- Purpose: in a pasta roller attachment, a gear drives a roller through a hole in a side plate. Keep flour out of the gears and grease away from the dough at that hole.
- Hole: 17.2 mm in diameter.
- Gear hub: passes through the hole and turns with the roller at up to 90 rpm. It is a hexagon 13 mm across flats, its corners rounded to 14.5 mm diameter. Its axis lies 1.05 mm from the hole's centre and swings round it as the thickness is set.
- Space: 1.15 mm between the roller's end and the plate.
- Neighbour: a turning step, 17.5 mm in diameter, on the other roller. Its axis comes as near as 20.32 mm to the hub's.
- Contact: dough and flour on one side, grease on the other; brushed dry.
- Assembly: laid on the roller's end before the plate and the gear go on.
- Number: 30,000 a year.

A seal fixed to the plate would need a hole large enough for the hub's whole swing, so the cover has to travel with the hub. I make it a loose disc that the hub carries round.

Its size lies between two limits. To cover the hole at every setting it needs a radius over 8.6 + 1.05 = 9.65 mm. The other roller's step allows at most 20.32 - 8.75 = 11.57 mm. At 22.6 mm diameter the disc overlaps the hole by 1.55 mm and clears the step by 0.17 mm, both after 0.1 mm of play on the hub.

The hole in the disc is the hub's hexagon with 0.2 mm of play, so disc and hub turn together and do not wear each other. The disc is 1 mm thick, which leaves 0.15 mm in the gap.

It rubs lightly on the plate without oil, so it is moulded in acetal, as one flat wall.

The part in CadQuery (millimetres):

```python
"""Shield. Rides on the gear's hub and covers the side plate's hole at every setting."""

import math

import cadquery as cq

SHIELD_D, SHIELD_T = 22.6, 1  # lies in the gap between the roller's end and the plate
HUB_D, HUB_FLATS, HUB_PLAY = 14.5, 13, 0.2  # hexagon with round corners, in the adjustable roller


def hexagon(flats, height):
    return cq.Workplane("XY").polygon(6, flats / math.cos(math.pi / 6)).extrude(height)


def hub(height, play=0):
    return (
        cq.Workplane("XY")
        .circle((HUB_D + play) / 2)
        .extrude(height)
        .intersect(hexagon(HUB_FLATS + play, height))
    )


result = (
    cq.Workplane("XY")
    .circle(SHIELD_D / 2)
    .extrude(SHIELD_T)
    .cut(hub(SHIELD_T, HUB_PLAY))
)
```
